- Keeps walls and furniture off the two propellers on one side of a toy quadcopter.
- Origin midway between the two rotor axes, which stand at y ±45.3; x points outward; z = 0 at the seam halfway up the arms.
- Blades: radius 35, about z 10 to 14. Their air flows down and should stay free.
- Arm ends: 16.8 wide, nose 9.7 beyond the axis, pointing outward at 30° from x, away from the middle. A ledge offers a seat at z −1.6, and the rim above can be gripped from below at z = 0, 2 mm inboard of the axis on both sides and at the nose.
- Each arm has a slot 2.8 long and 2.1 wide, centred 36.85 inboard of the axis, with a seat at z 5.3 and a catching edge at z 3.8.
- A 3 N push anywhere on the rim must not reach a blade.
- Stay within 49 mm of the nearer rotor axis.
- Fitted from above, before the propellers. 400,000 a year.

The rim must give without breaking and the fixings must spring, so the guard is injection moulded in polypropylene. Two rings share one piece: a bridge, about 14 mm wide at the rings and 8 at the waist, lets each steady the other.

- **Rings.** 81 mm outside, 1.5 mm thick and 3.8 high, they leave 4 mm to the blade tips; the upper ends of the spokes reach further in and leave 3.
- **Spokes.** Three a ring run low under the blades, then curve up to the rim. They are 1.3 mm wide, to block little air, and 4.4 deep at the collar. On edge, that section is (4.4/1.3)² = 11 times as stiff as lying flat.
- **Collar.** It rests on the ledge, and three 0.6 mm barbs grip the rim.
- **Strut.** A 0.8 mm hook springs past the slot's edge; a stiff heel behind it fills the slot and keeps the hook under its edge. It should let go at about 10 N.

The 3 N push remains to be tested.

The part in FreeCAD (millimetres):

```python
"""Guard."""

import math
import FreeCAD as App
import Part
from FreeCAD import Vector

ROTOR_X, ROTOR_Y, ARM_ANGLE = 54.5, 45.3, 30
RIB_DRAFT = 0.6
LEAD_IN = 0.3
ARM_H, POD_H = 5.7, 4.7
ARM = [(-54, 7.2, ARM_H, 1.8), (-43, 5.5, ARM_H, 1.8), (-34, 5.2, ARM_H, 1.8), (-25, 5.1, 5.3, 1.9), (-16, 5.1, 4.8, 2.3), (-10, 6, 4.6, 2.8), (-5, 7.9, POD_H, 3.2),
       (-2, 8.4, POD_H, 3.4), (1, 7.8, POD_H, 3.4), (4, 6.3, 4.5, 3.2), (6, 4.8, 4.1, 3), (8, 2.9, 3.3, 2.6), (9.3, 1.4, 2.2, 2.4), (9.7, 0.6, 1.2, 2.2)]
MOTOR_D = 8.5
RING_D, RING_W, RING_Z, RING_TOP = 81, 1.5, 10, 13.8
SPOKE_W, SPOKE_H, SPOKE_TIP_H, SPOKE_ANGLES, SPOKE_KNEE = 1.3, 4.4, 2, (-60, 0, 60), 23
COLLAR_W, COLLAR_Z, COLLAR_TOP, COLLAR_END, COLLAR_GAP = 1.5, -1.6, 3, -3.5, 0.15
BARB, BARB_L, BARB_LAND, SNAP_PLAY = 0.6, 3, 0.7, 0.1  # three barbs under the pod's rim: at both ends of the collar and in its nose
POD_HALF, POD_NOSE, BARB_U = max(row[1] for row in ARM), ARM[-1][0], COLLAR_END + BARB_L / 2
STRUT_U, STRUT_L, STRUT_W, STRUT_TOP, RIDGE = -35.5, 3.4, 4.4, 8.9, (1.4, 0.4)
STRUT_SEAT, STRUT_CATCH, SLIT_TOP, PEG_TIP = 5.3, 3.8, 7.8, 2.2
PEG_W, HOOK_T, SLIT, HEEL_T, HOOK, PEG_PLAY = 1.6, 0.8, 1.0, 0.9, 0.5, 0.05  # a springy hook, and a stiff heel that keeps it under its ledge
PEG_L = HOOK_T + SLIT + HEEL_T
BRIDGE_END, BRIDGE_WAIST, BRIDGE_EDGE, BRIDGE_FLOOR = (7.4, 6.2), 3.7, 1.1, 1.1
SPOKE_RUN, SPOKE_RISE = (RING_D - RING_W) / 2 - SPOKE_KNEE, RING_Z - COLLAR_Z
SPOKE_R = (SPOKE_RUN ** 2 + SPOKE_RISE ** 2) / (2 * SPOKE_RISE)


def slope(degrees):
    return math.tan(math.radians(degrees))


def corner(side, end):
    """The place of an arm: origin on the rotor axis, x outward."""
    return App.Placement(Vector(side * ROTOR_X, end * ROTOR_Y, 0), App.Rotation(Vector(0, 0, 1), end * (90 - side * (90 - ARM_ANGLE))))


def polygon(points, radii={}):
    """A closed wire through these points. Corners whose index has a radius are round."""
    points = [Vector(p) for p in points]
    corners = []
    for i, p in enumerate(points):
        if i in radii:
            r = radii[i]
            a = (points[i - 1] - p).normalize()
            b = (points[(i + 1) % len(points)] - p).normalize()
            half = a.getAngle(b) / 2
            reach = r / math.tan(half)
            middle = p + (a + b).normalize() * (r / math.sin(half) - r)
            corners.append((p + a * reach, middle, p + b * reach))
        else:
            corners.append((p,))
    edges = []
    for c, d in zip(corners, corners[1:] + corners[:1]):
        if len(c) == 3:
            edges.append(Part.Arc(*c).toShape())
        edges.append(Part.LineSegment(c[-1], d[0]).toShape())
    return Part.Wire(edges)


def spline(points):
    curve = Part.BSplineCurve()
    curve.interpolate(points)
    return curve.toShape()


def prism(wire, reach):
    """The flat wire as a solid that reaches this far to both sides."""
    return Part.Face(wire).translated(reach * -1).extrude(reach * 2)


def even(rows, count):
    """Rows at even steps, on curves that pass through the given ones and never overshoot them."""
    steps = [math.hypot(b[0] - a[0], max(abs(v - u) for u, v in zip(a[1:], b[1:]))) for a, b in zip(rows, rows[1:])]
    rates = [[(v - u) / h for u, v in zip(a, b)] for a, b, h in zip(rows, rows[1:], steps)]
    slopes = [rates[0], *([2 * p * q / (p + q) if p * q > 0 else 0 for p, q in zip(a, b)] for a, b in zip(rates, rates[1:])), rates[-1]]
    out = []
    for i in range(count):
        s, k = i * sum(steps) / (count - 1), 0
        while k < len(steps) - 1 and s > steps[k]:
            s, k = s - steps[k], k + 1
        t, h = s / steps[k], steps[k]
        out.append([(1 + 2 * t) * (1 - t) ** 2 * a + t * (1 - t) ** 2 * h * p + t * t * (3 - 2 * t) * b + t * t * (t - 1) * h * q
                    for a, b, p, q in zip(rows[k], rows[k + 1], slopes[k], slopes[k + 1])])
    return out


def block(x0, x1, y0, y1, free, root, draft=RIB_DRAFT):
    """A rib or pad with these sizes at its free end, and thicker toward its root."""
    (x0, x1), (y0, y1) = sorted((x0, x1)), sorted((y0, y1))
    return Part.makeLoft([polygon([(x0 - e, y0 - e, z), (x1 + e, y0 - e, z), (x1 + e, y1 + e, z), (x0 - e, y1 + e, z)])
                          for z, e in ((free, 0), (root, abs(root - free) * slope(draft)))], True, True)


def pod_outline(gap, z):
    """Points round the outer half of a pod, one gap away from it."""
    side = [Vector(u, half, 0) for u, half, _, _ in even(ARM, 36) if u > COLLAR_END - 4.5]
    line = side + [Vector(p.x, -p.y, 0) for p in side[::-1]]
    return [p + Vector(a.y - b.y, b.x - a.x, 0).normalize() * gap + Vector(0, 0, z) for a, p, b in zip(line, line[1:], line[2:])]


def collar_section(inner, outer, z):
    a, b = pod_outline(COLLAR_GAP + inner, z), pod_outline(COLLAR_GAP + outer, z)
    return Part.Wire([spline(a), Part.LineSegment(a[-1], b[-1]).toShape(), spline(b[::-1]), Part.LineSegment(b[0], a[0]).toShape()])


def spoke_section(turn, high):
    """A section of a spoke, so many degrees up its bend."""
    half = SPOKE_W / 2
    right = [(half - 0.25, 0), (half, 0.25), (half, 1.2), (half - 0.1, high - 0.25), (half - 0.35, high)]
    wire = polygon([(SPOKE_KNEE, v, COLLAR_Z + z) for v, z in right + [(-v, z) for v, z in right[::-1]]])
    return wire.rotated(Vector(SPOKE_KNEE, 0, COLLAR_Z + SPOKE_R), Vector(0, -1, 0), turn)


def barb(edge):
    """The section of a barb that hooks under the pod's rim at this edge. Its foot is the lead-in."""
    return [(edge - BARB, -SNAP_PLAY), (edge - BARB, -BARB_LAND), (edge + COLLAR_GAP, COLLAR_Z), (edge + COLLAR_W / 2, COLLAR_Z), (edge + COLLAR_W / 2, -SNAP_PLAY)]


def guard_strut():
    """The strut from the ring to the arm. Its hook and heel fill the arm's slot, so that the hook must bend to go in or out."""
    inner, hook, heel, catch = RING_D / 2 - RING_W, STRUT_U - HOOK_T, STRUT_U - HOOK_T - SLIT, STRUT_CATCH - PEG_PLAY
    bars = []
    for width, rise in ((STRUT_W, 0), RIDGE):
        side = [(STRUT_U, STRUT_SEAT), (STRUT_U, STRUT_TOP + rise), (STRUT_U - 2, RING_Z + rise), (-inner - 0.3, RING_Z + 1.6 + rise), (-inner - 0.9, RING_Z + 0.3),
                (STRUT_U - STRUT_L, STRUT_SEAT)]
        bars.append(prism(polygon([(u, 0, z) for u, z in side], {1: 1.4}), Vector(0, width / 2, 0)))
    strut = bars[0].fuse(bars[1]).removeSplitter()
    strut = strut.common(block(-RING_D / 2, 0, -STRUT_W / 2 + 0.15, STRUT_W / 2 - 0.15, STRUT_SEAT, RING_TOP, 1))
    # the hook lets go at a pull of about 10 N
    peg = [(STRUT_U, STRUT_SEAT), (STRUT_U - PEG_L, STRUT_SEAT), (STRUT_U - PEG_L, PEG_TIP + 0.6), (STRUT_U - PEG_L + LEAD_IN, PEG_TIP), (STRUT_U - 0.2, PEG_TIP),
           (STRUT_U + HOOK, catch - 0.5), (STRUT_U + HOOK, catch - 0.3), (STRUT_U, catch)]
    strut = strut.fuse(prism(polygon([(u, 0, z) for u, z in peg]), Vector(0, PEG_W / 2, 0)))
    return strut.cut(block(heel + 0.02, hook - 0.02, -STRUT_W, STRUT_W, SLIT_TOP, PEG_TIP - 1))


def guard_ring():
    """One ring with its spokes, the collar that snaps on the pod and the strut that plugs into the arm."""
    outer, inner = RING_D / 2, RING_D / 2 - RING_W

    bend = Part.makeLoft([spoke_section(turn, SPOKE_TIP_H + (SPOKE_H - SPOKE_TIP_H) * math.cos(math.radians(turn)) ** 2) for turn in range(0, 86, 5)],
                         True, False, False, 8)
    spoke = bend.fuse(Part.Face(spoke_section(0, SPOKE_H)).extrude(Vector(MOTOR_D / 2 - SPOKE_KNEE, 0, 0)))
    spoke = spoke.common(Part.makeCylinder(inner + 1, 2 * (RING_Z + 2), Vector(0, 0, -RING_Z - 2)))

    collar = Part.makeLoft([collar_section(e, COLLAR_W - e, z) for e, z in ((0, COLLAR_Z), (0, 0), (0.06, COLLAR_TOP - 0.3), (0.3, COLLAR_TOP))], True, True)
    collar = collar.common(Part.makeBox(RING_D, RING_D, RING_D, Vector(COLLAR_END, -RING_D / 2, -RING_D / 2)))
    barbs = [prism(polygon([(BARB_U, side * v, z) for v, z in barb(POD_HALF)]), Vector(BARB_L / 2, 0, 0)) for side in (1, -1)]
    barbs.append(prism(polygon([(u, 0, z) for u, z in barb(POD_NOSE)]), Vector(0, BARB_L / 2 + BARB, 0)))
    collar = collar.fuse(barbs)

    spokes = [spoke.rotated(Vector(0, 0, 0), Vector(0, 0, 1), a) for a in SPOKE_ANGLES]
    pod = Part.Face(polygon(pod_outline(COLLAR_W / 2, COLLAR_Z - 1))).extrude(Vector(0, 0, SPOKE_H + 2))
    spokes = [s.cut(pod) for s in spokes]

    rim = [(inner + 0.2, RING_Z), (outer - 0.2, RING_Z), (outer, RING_Z + 0.2), (outer, RING_Z + 1.2), (outer - 0.06, RING_TOP), (inner + 0.06, RING_TOP),
           (inner, RING_Z + 1.2), (inner, RING_Z + 0.2)]
    ring = Part.Face(polygon([(u, 0, z) for u, z in rim], {4: 0.4, 5: 0.4})).revolve(Vector(0, 0, 0), Vector(0, 0, 1), 360)
    return ring.fuse(spokes + [collar, guard_strut()])


def bridge_plan(x, y, waist, radius, z):
    """The outline of the bridge, with a round waist."""
    return Part.Face(polygon([(x, y, z), (-x, y, z), (-waist, 0, z), (-x, -y, z), (x, -y, z), (waist, 0, z)], {2: radius, 5: radius}))


(x, y), waist = BRIDGE_END, BRIDGE_WAIST
bridge = bridge_plan(x, y, waist, 2, RING_Z + 0.3).extrude(Vector(0, 0, RING_TOP - RING_Z - 0.8))
x, waist = x - BRIDGE_EDGE * 1.15, waist - BRIDGE_EDGE * 1.15
hollow = bridge_plan(x, y, waist, 2 + BRIDGE_EDGE, RING_Z + 0.3 + BRIDGE_FLOOR).extrude(Vector(0, 0, RING_TOP))
bridge = bridge.cut(hollow)
# ridge across the floor
reach = waist + BRIDGE_EDGE / 2 + 0.2
bridge = bridge.fuse(Part.makeCylinder(0.5, 2 * reach, Vector(-reach, 0, RING_Z + 0.3 + BRIDGE_FLOOR), Vector(1, 0, 0)))
for end in (1, -1):
    bridge = bridge.cut(Part.makeCylinder(RING_D / 2 - RING_W / 2, 3 * RING_TOP, Vector(0, end * ROTOR_Y, -1.5 * RING_TOP)))

ring = guard_ring()
places = [App.Placement(Vector(-ROTOR_X, 0, 0), App.Rotation()) * corner(1, end) for end in (1, -1)]
guard = bridge.fuse([ring.transformed(place.toMatrix()) for place in places])

result = guard.removeSplitter()
Part.show(result)
```
